A housing is wanted for a 10 W diode laser that a robot carries over crops. Datum: centre of its lower end, z up.

The laser with its fan is 40 mm square. It enters from below and reaches z = 92, where the fan draws its air. Lids close both ends, held by four 6 mm pillars at ±24 mm both ways. A connector hangs 7 mm below the upper lid. The front face bolts to a profile with two M4 nuts, one at x = -10, z = 71 and one at x = 10, z = 101, and two 3 mm pins at x = ±22, z = 110 locate it. A bracket notch 61 mm wide surrounds the front corners. On the rear face sits a 54 mm square air filter with a 46 mm passage and M3 screws on a 40 mm square.

Up to 0.8 kg hangs on it, at 4 m/s². Dusty, sunny fields; ten a year.

A square tube already has the right form, so the case is a sawn length of 6063-T6 tube, 60 mm outside with 2 mm walls. It fits the 61 mm notch with 0.5 mm a side. Inside, 56 mm leaves 1 mm beside the pillars.

The length is 119 mm. That leaves 27 mm above the fan for incoming air and the connector.

The rear wall has a 46 mm intake centred at z = 86. It feeds the space over the fan, and it is also the access hole: both M4 screw positions lie about 18 mm from its axis, so a driver reaches them straight through it before the laser goes in. The filter's M3 threads get four turns in the 2 mm wall.

The front wall has 4.5 mm screw holes and, for the dowels, a round 3.02 mm hole at x = -22 and a slot at x = 22, 3.02 mm high and 3.2 mm long in x. With two round holes the case might not go on: an m6 dowel can leave only 0.012 mm of play, so the 44 mm spacings of holes and dowels could differ by no more than that, and ordinary reaming can be 0.05 mm off. The slot allows 0.1 mm. Black anodising protects the surface and keeps stray light from reflecting.

The model, in build123d:

```python
"""Laser case."""

from functools import cache
from build123d import *

CLEAR = {3: 3.4, 4: 4.5, 5: 5.5, 6: 6.6, 8: 9}  # clearance holes
BALL_WIDTH = 9
SPACER = 3
BALL_LIFT = BALL_WIDTH / 2 + SPACER
YOKE = 6
MOUNT = 20
MOUNT_LENGTH = 70
MOUNT_Z = BALL_LIFT + YOKE
UPPER_YOKE_Z = MOUNT_Z + MOUNT_LENGTH
DOWEL_FIT = 0.02
CASE_DOWEL = 3
CASE_DOWEL_XS = (-22, 22)
CASE_SLOT = 3.2  # the second dowel's hole is this long in x, and lets the spacings differ by 0.1
CASE = 60
CASE_WALL = 2
CASE_R = 1
CASE_LENGTH = 119
CASE_Z = -23.5
INTAKE_D = 46
INTAKE_Z = 86
FILTER_HOLES = [(a * 20, b * 20) for a in (-1, 1) for b in (-1, 1)]  # 50 mm fan pattern
CASE_HOLES = [(s * MOUNT / 2, INTAKE_Z + s * 15) for s in (-1, 1)]  # a driver reaches them through the intake
CASE_DOWELS = [(x, UPPER_YOKE_Z + YOKE / 2 - CASE_Z) for x in CASE_DOWEL_XS]
Y = Vector(0, 1, 0)
UP = (Align.CENTER, Align.CENTER, Align.MIN)


@cache
def make_laser_case():
    with BuildPart() as piece:
        with BuildSketch():
            RectangleRounded(CASE, CASE, CASE_R)
            Rectangle(CASE - 2 * CASE_WALL, CASE - 2 * CASE_WALL, mode=Mode.SUBTRACT)
        extrude(amount=CASE_LENGTH)
        filter_holes = [(x, INTAKE_Z + z) for x, z in FILTER_HOLES]
        for spots, d, way in ((CASE_HOLES, CLEAR[4], -Y), (CASE_DOWELS[:1], CASE_DOWEL + DOWEL_FIT, -Y), ([(0, INTAKE_Z)], INTAKE_D, Y), (filter_holes, 3, Y)):
            with Locations(*[Plane((x, 0, z), z_dir=way) for x, z in spots]):
                Cylinder(d / 2, CASE, align=UP, mode=Mode.SUBTRACT)
        with BuildSketch(Plane.XZ):
            with Locations(CASE_DOWELS[1]):
                SlotOverall(CASE_SLOT, CASE_DOWEL + DOWEL_FIT)
        extrude(amount=CASE, mode=Mode.SUBTRACT)  # toward -y, through the front wall only
    return piece.part


result = make_laser_case()
```
